When the power is off, users move an instrument's axis by turning the rear shaft of its motor with two fingers. Design what they hold.

The shaft is Ø4 and stands 10 mm out of the motor's rear face. A flat, 1.5 mm from the shaft's axis, begins 0.7 mm from that face. The motor is 20 mm square, and the part should stay inside that outline, clear of the rear face.

Users will force it against the end stop: allow 0.2 N·m without slipping on the shaft. Under power it spins at 960 rpm, so it must run true and have no projections. It has to come off for motor changes. Hands may be gloved or slightly oily. The quantity is 300 a year.

Light, round and true points to turned 6061: the bore is reamed to 4.02 mm while the bar is still held, and the grip is cut in the same clamping.

At Ø14 the two fingers each press tangentially with 200/14 = 14 N to reach 0.2 N·m, and the knob stays 3 mm inside the motor's outline on each side. Forty flutes, 0.2 mm deep, give grip to oily fingers without sharp points. Both rims have 0.8 mm chamfers.

It is 9.5 mm long. Set 0.7 mm off the motor's face, it ends 0.2 mm beyond the shaft, so no shaft end sticks out.

An M2.5 thread, 4.5 mm from the inner end, takes a set screw that bears on the flat. A 4 mm long screw ends 5.5 mm from the axis, well below the Ø14 surface, so nothing projects while it spins.

The model, in build123d:

```python
"""Knob."""

from build123d import *

M25 = 2.5
EDGE = 0.3
SHAFT_BORE = 4.02
KNOB_D = 14
KNOB_L = 9.5
KNOB_EDGE = 0.8
KNOB_SCREW_Z = 4.5
FLUTES, FLUTE_D, FLUTE_DEPTH = 40, 1.5, 0.2
BASE = (Align.CENTER, Align.CENTER, Align.MIN)


def facing(way, *points):
    """Places for holes in a face that looks that way."""
    return Locations(*[Plane(point, z_dir=way).location for point in points])


def rims(part, d):
    """The circular edges of one diameter."""
    return part.edges().filter_by(GeomType.CIRCLE).filter_by(lambda edge: abs(2 * edge.radius - d) < 0.001)


with BuildPart() as knob:
    Cylinder(KNOB_D / 2, KNOB_L, align=BASE)
    chamfer(rims(knob, KNOB_D), KNOB_EDGE)
    Hole(SHAFT_BORE / 2)
    chamfer(rims(knob, SHAFT_BORE), EDGE)
    with PolarLocations((KNOB_D + FLUTE_D) / 2 - FLUTE_DEPTH, FLUTES):
        Hole(FLUTE_D / 2)
    with facing((1, 0, 0), (KNOB_D / 2, 0, KNOB_SCREW_Z)):
        Hole(M25 / 2, KNOB_D / 2)

result = knob.part
```
